- Right half of a bionic middle finger's first segment; it meets the left half at x = 0.
- Datum: base pivot; x to the right, y to the hand's back, z to the fingertip.
- Knuckle: 10.5 mm wide, with a 3 mm pin that reaches x 8.
- Bronze crank plate: 1.52 mm thick, inner face at x 5.5; a belt round circles of radius 3 at the datum, 2.1 at y −5.5, z 4.3, and 1.6 at y −1, z 12. A 2.5 mm pin in it reaches x 7.
- Middle joint at z 46: tongue 6.8 mm wide on a 2 mm pin, in a bronze bush of 3.5 mm diameter, 3 mm long with its 4.5 × 0.5 mm flange.
- Cross pin: 2 mm, at y 2.2, z 50, reaches x 6.
- A link 1.9 mm thick passes lengthwise at x 0.
- Neighbouring finger: 18.5 mm away.
- Loads: 15 N on the fingertip, 93 mm out; about 115 N at the bush.
- 120 a year, dry rooms.

At 120 a year a mould for one finger's half doesn't pay, so it is sintered from PA12 powder. The two pin seats that need a fit are reamed afterwards.

The halves leave 11 mm between the cheeks, 0.25 mm a side for the knuckle. The cheek is 2.8 mm thick. A recess of the plate's outline, 0.1 mm larger all round, takes the bronze and leaves 1.2 mm outside it at the pivot, 0.9 mm at the plate's far end and 0.8 mm at its palm-side edge.

At the far end a 7.3 mm window takes the tongue. The bush is pressed into 3.46 mm, and a pocket takes its flange, so it can't creep. It spreads the load on the nylon to 115 / (3.5 × 2.5) = 13 MPa.

Inside, the half is hollowed 3.4 mm deep, with a 1.25 mm channel for its side of the link's way. Three 1.3 mm pilot holes take thread-forming screws from the other half. The outside is 8.3 mm from the seam at the knuckle and slims to about 7.2 mm, clear of the next finger.

The part in CadQuery (millimetres):

```python
"""Long right shell."""

import math
import cadquery as cq

AXLE = 3
CRANK_PIN = 2.5
CRANK_PIN_L = 14
PIN_FREE = 2.02
SHELL_PILOT = 1.3  # for 1.6 mm thread-forming screws
FINGER_DRIVE = (7, 38)  # the crank's length, and its angle at the open end
PLATE_T = 1.52
PLATE_TAIL = 12
PLATE_R = (3, 2.1, 1.6)
FORK_W = 11
WINDOW_W = 7.3
CROSS = (2.2, 4)
BUSH_SEAT = 3.46
BUSH_FLANGE_D = 4.5
BUSH_FLANGE_T = 0.5
ARCH_PALM, ARCH_BACK, SHELL_SEAT, SEAM = 13, 19, 4.2, 0.02
GLUE = 0.05


def outline(points):
    """A sketch through (u, v) or (u, v, corner radius)."""
    sketch = cq.Sketch().polygon([p[:2] for p in [*points, points[0]]])
    for u, v, radius in (p for p in points if p[2:]):
        sketch = sketch.vertices(cq.selectors.NearestToPointSelector((u, v, 0))).fillet(radius).reset()
    return sketch


def across(sketch, x0, x1):
    """Extrudes a (y, z) sketch from x0 to x1."""
    return cq.Workplane("YZ", origin=(x0, 0, 0)).placeSketch(sketch).extrude(x1 - x0)


def deep(sketch, y0, y1):
    """Extrudes an (x, z) sketch from y0 to y1."""
    return cq.Workplane("XZ", origin=(0, y1, 0)).placeSketch(sketch).extrude(y1 - y0)


def rod(points, d, length):
    """Cylinders along +x from the (y, z) points."""
    return cq.Workplane("YZ").pushPoints(points).circle(d / 2).extrude(length)


def turn(point, angle):
    c, s = math.cos(math.radians(angle)), math.sin(math.radians(angle))
    return point[0] * c - point[1] * s, point[0] * s + point[1] * c


def section(z, half, front, back, mid, fullness):
    """A rounded outline at height z, widest at y = mid."""
    edges = []
    for reach in (front - mid, back - mid):
        fine = []
        for k in range(601):
            t = k * math.pi / 600
            x = half * math.copysign(abs(math.cos(t)) ** (2 / fullness), math.cos(t)) * (k != 300)
            y = mid + reach * abs(math.sin(t)) ** (2 / fullness) * (0 < k < 600)
            fine.append(cq.Vector(x, y, z))
        run = [0]
        for a, b in zip(fine, fine[1:]):
            run.append(run[-1] + (b - a).Length)
        points = [fine[0]]
        for k in range(1, 16):
            s = run[-1] * k / 16
            i = max(j for j, r in enumerate(run) if r <= s)
            points.append(fine[i] + (fine[i + 1] - fine[i]) * ((s - run[i]) / (run[i + 1] - run[i])))
        points.append(fine[-1])
        ways = [cq.Vector(0, way * reach, 0).normalized() * (run[-1] / 16) for way in (1, -1)]
        edges.append(cq.Edge.makeSpline(points, tangents=ways, parameters=[float(k) for k in range(17)], scale=False))
    return cq.Wire.assembleEdges(edges)


def evenly(rows, count):
    """Rows at even steps, on curves that pass through the given ones without overshoot."""
    steps = [math.hypot(b[0] - a[0], max(abs(v - u) for u, v in zip(a[1:4], b[1:4]))) for a, b in zip(rows, rows[1:])]
    rates = [[(v - u) / h for u, v in zip(a, b)] for a, b, h in zip(rows, rows[1:], steps)]
    slopes = [rates[0], *([2 * p * q / (p + q) if p * q > 0 else 0 for p, q in zip(a, b)] for a, b in zip(rates, rates[1:])), rates[-1]]
    for i in range(count):
        s, k = i * sum(steps) / (count - 1), 0
        while k < len(steps) - 1 and s > steps[k]:
            s, k = s - steps[k], k + 1
        t, h = s / steps[k], steps[k]
        yield [
            (1 + 2 * t) * (1 - t) ** 2 * a + t * (1 - t) ** 2 * h * p + t * t * (3 - 2 * t) * b + t * t * (t - 1) * h * q
            for a, b, p, q in zip(rows[k], rows[k + 1], slopes[k], slopes[k + 1])
        ]


def lofted(rows, count):
    """A smooth solid along z through rows (z, half width, front, back, fullness)."""
    rows = [(*r[:4], (r[2] + r[3]) / 2, r[4]) for r in rows]
    return cq.Solid.makeLoft([section(*r) for r in evenly(rows, count)])


def crank_pin(linkage):
    """Where it stands at the open end."""
    crank, angle = linkage
    return turn((-crank, 0), -angle)


def belt(corners, grow, length):
    """A plate along +x round circles (centre, radius), which go clockwise."""
    normals = [
        math.degrees(math.atan2(b[1] - a[1], b[0] - a[0]) + math.acos((ra - rb) / math.dist(a, b)))
        for (a, ra), (b, rb) in zip(corners, corners[1:] + corners[:1])
    ]

    def on(k, angle):
        centre, radius = corners[k]
        u, v = turn((radius + grow, 0), angle)
        return centre[0] + u, centre[1] + v

    plate = cq.Workplane("YZ").moveTo(*on(0, normals[-1]))
    for k in range(len(corners)):
        first, last = normals[k - 1], normals[k]
        plate = plate.threePointArc(on(k, first - (first - last) % 360 / 2), on(k, last))
        if k < len(corners) - 1:
            plate = plate.lineTo(*on(k + 1, last))
    return plate.close().extrude(length)


def arch(top):
    return outline([(-FORK_W / 2, -10), (FORK_W / 2, -10), (FORK_W / 2, top, 3.8), (-FORK_W / 2, top, 3.8)])


def window(bottom, top, radius):
    return outline([(-WINDOW_W / 2, bottom, radius), (WINDOW_W / 2, bottom, radius), (WINDOW_W / 2, top), (-WINDOW_W / 2, top)])


length = 46
screws = [(-6, 15), (-6, 20.3), (3.8, round(length * 2 / 3, 1))]
boss = screws[2][1]
pin = crank_pin(FINGER_DRIVE)

body = lofted([(-6, 8.3, -8.7, 7, 8), (8, 8.25, -8.7, 7, 8), (19, 7.6, -8, 6.9, 4), (length - 13, 7.15, -8.2, 6.1, 3.3), (length + 8, 7.25, -8.6, 5.3, 3.3)], count=10)
profile = outline([(-10, 2.2), (-2.4, -7.4, 4.4), (4.4, -4.4, 3), (8, 4), (8, length + 6.7), (-7.2, length + 6.7, 6.9), (-7.6, length - 4), (-10, length - 15)])
hollow = outline([(-3.6, 12), (-3.6, 23), (-5.8, 26), (-5.8, length - 11), (1.6, length - 11), (1.6, boss - 2.5), (4, boss - 5), (4, 12)])
link_way = outline([(-2.4, 12), (-7, length - 11), (-7, length - 6), (1.5, length - 6), (2.4, boss - 0.6), (5.3, ARCH_BACK + 1), (5.3, 12)])

result = (
    cq.Workplane(obj=body)
    .intersect(across(profile, SEAM, 10))
    .cut(deep(arch(ARCH_PALM), -10, 10))
    .cut(deep(arch(ARCH_BACK), -1, 10))
    .cut(deep(window(length - 13, length + 10, 3.5), -10, 1))
    .cut(deep(window(length - 8, length + 10, 2.6), -1, 10))
    .cut(across(hollow, -3.4, 3.4))
    .cut(across(link_way, -1.25, 1.25))  # the link's way
    .cut(rod([(0, length)], BUSH_SEAT, 10))
    .cut(rod([(CROSS[0], length + CROSS[1])], PIN_FREE, 10))
    .cut(rod([(0, length)], BUSH_FLANGE_D + 0.4, WINDOW_W / 2 + BUSH_FLANGE_T))  # for the bush's flange
    # the crank plate's recess and screw holes
    .cut(belt(list(zip(((0, 0), pin, (-1, PLATE_TAIL)), PLATE_R)), 0.1, FORK_W / 2 + PLATE_T + GLUE))
    .cut(rod([(0, 0)], AXLE + 0.3, 10))
    .cut(rod([pin], CRANK_PIN + 0.5, CRANK_PIN_L / 2 + 0.3))  # room for the crank pin's end
    .cut(rod(screws, SHELL_PILOT, 8.5 - SHELL_SEAT))
)
```
